Six lamps on each ear of a rack unit show its state. A small housing covers their board and holds their light pipes; one design must fit both ears.

Sizes in mm from the middle of the housing's back, on the ear's front face: x to the right, z up.
- Board: 13.8 x 50.5 x 1.6, flat on the ear.
- Light pipes start at the board's front. Each shows a face of 6.7 x 2.7 and has a shoulder of 8.2 x 4.2 behind it. They sit at x 2.3, z 18.9 and every 5.3 below.
- Self-tapping screws, 2.2 thick, come from behind through ear and board at x −4.6, z 21.5 and x 0, z −21.5.
- The bezel ends at x −9.25 on one ear and x 9.25 on the other.
- Above, the next rack unit starts at z 29; below, a handle ends at z −27.2.
- Flame class V-0; 3,000 a year.

This is a shallow box with six windows, so I mould it in PC-ABS V0 in a plain two-half tool: everything draws along one axis, with 1 degree of draft on the sides.

The outside is 17.3 x 54 x 10 mm with 1.5 mm walls. That leaves 0.6 mm to the bezel on either ear and 0.25 mm round the board.

The windows are 7 x 3 mm, 0.3 larger than the pipes' faces and smaller than their shoulders. The pipes drop in from behind and cannot fall out forward, and the board shuts them in.

Two bosses end 1.6 mm short of the back, so they clamp the board against the ear and need no other fixing. Their 1.7 mm holes let the 2.2 mm screws cut their own thread. The upper boss stands to the left, because the top pipe's shoulder reaches x −1.8 at that height. It clears the shoulder by 0.2 mm.

On its other side a web joins the upper boss to the side wall. At the floor the boss runs 0.2 mm into the wall, but without the web the drafts of boss and wall would part them over the last 1.2 mm, up to a slit of only 0.04 mm, too thin for any steel. The web is 4.4 mm wide and as high as the boss; that leaves the steel beside it at least 1 mm thick. Between screw hole and outside the plastic is about 3 mm thick there, so the side may show a slight sink mark.

The model, in CadQuery:

```python
"""Status housing."""

import cadquery as cq

T_BOARD = 1.6
STATUS_W, STATUS_H, STATUS_D, STATUS_WALL = 17.3, 54, 10, 1.5
STATUS_BOSSES = [(-4.6, 21.5), (0, -21.5)]
WEB_W = 4.4
LIGHT, LIGHTS = (7, 3), [(2.3, 18.9 - 5.3 * i) for i in range(6)]
FLOOR = STATUS_D - STATUS_WALL


def shell(w, h, depth, wall):
    """A moulded box, open at y = 0, that stands toward -y."""
    outline = cq.Sketch().rect(w, h).vertices().fillet(2).reset()
    inside = cq.Sketch().rect(w - 2 * wall, h - 2 * wall).vertices().fillet(0.8).reset()
    body = cq.Workplane("XZ").placeSketch(outline).extrude(depth, taper=1)  # drafted sides
    body = body.faces("<Y").edges().fillet(0.8)
    cavity = cq.Workplane("XZ").placeSketch(inside).extrude(depth - wall, taper=1)
    return body.cut(cavity)


# The ZX plane faces +y, and its local coordinates are (z, x)
bosses = (
    cq.Workplane("ZX", origin=(0, -FLOOR, 0))
    .pushPoints([(z, x) for x, z in STATUS_BOSSES])
    .circle(2.6)
    .extrude(FLOOR - T_BOARD, taper=1)
)
# Fills the slit between upper boss and side wall; it starts in the boss and ends in the wall
boss_x, boss_z = STATUS_BOSSES[0]
wall_x = (STATUS_WALL - STATUS_W) / 2
web = (
    cq.Workplane("ZX", origin=((boss_x + wall_x) / 2, -FLOOR, boss_z))
    .rect(WEB_W, boss_x - wall_x)
    .extrude(FLOOR - T_BOARD, taper=1)
)
bores = (
    cq.Workplane("XZ", origin=(0, -T_BOARD, 0))
    .pushPoints(STATUS_BOSSES)
    .circle(0.85)
    .extrude(FLOOR - T_BOARD)
)
windows = cq.Sketch().push(LIGHTS).rect(*LIGHT).reset().vertices().fillet(1).reset()
lights = cq.Workplane("XZ", origin=(0, -FLOOR, 0)).placeSketch(windows).extrude(STATUS_WALL)

result = (
    shell(STATUS_W, STATUS_H, STATUS_D, STATUS_WALL)
    .union(bosses)
    .union(web)
    .cut(bores)
    .cut(lights)
)
```
